- Keeps stones and the tyre off five leads that run through a slot in the underside of a robot's steering arm.
- Datum: steering axis, on the arm's underside; x outboard, mm.
- The slot is 10 wide and runs from x = -61 to the axis, where a 10 mm hole takes the leads upward.
- M3 threads in the arm at (-34, ±9.5).
- Six screw heads in 6.5 mm counterbores must stay reachable. The nearest to the slot are at (±12, ±12).
- The leg that carries the wheel meets the arm from x = -41 inward and covers the rest of the slot.
- The tyre's top is 5 mm below the arm and turns with it. The guard may be let into the arm.
- Wet grit and salt. 240 a year.

With a tyre 5 mm below, the guard has to be thin and still stop a stone. It is 1 mm stainless 304 sheet, which needs no coating that grit would wear off. It is laser-cut flat, and tumbled so that no sharp edge touches the leads.

It runs from x = -40, 1 mm short of the leg, to x = 10. That is 5 mm past the edge of the hole where the leads turn upward, so the bend is covered too.

Over most of its length it is 16 mm wide. This gives 3 mm of support on each side of the slot and passes the nearest counterbores with 0.8 mm to spare, so the arm's screws can be tightened with the guard in place. Only at the leg's end does it widen to 28 mm, to take the two M3 screws.

Let into the arm by its own thickness, it lies flush and leaves the whole 5 mm to the tyre, apart from the two low screw heads.

The part in CadQuery (millimetres):

```python
"""Cable guard."""

import cadquery as cq

CLEAR = {2.5: 2.9, 3: 3.4, 4: 4.5, 5: 5.5, 6: 6.6}
LEG_OUT = -41
GUARD, GUARD_R, GUARD_T, GUARD_SCREWS = [(10, 8), (-26, 8), (-30, 14), (LEG_OUT + 1, 14)], 4, 1, [(-34, -9.5), (-34, 9.5)]  # half of the plate under the cable slot

guard = (
    cq.Workplane("XY")
    .polyline([*GUARD, *[(x, -y) for x, y in GUARD[::-1]]])
    .close()
    .extrude(GUARD_T)
    .edges("|Z")
    .fillet(GUARD_R)
    .faces(">Z")
    .workplane(origin=(0, 0, 0))
    .pushPoints(GUARD_SCREWS)
    .hole(CLEAR[3])
)

result = guard
```
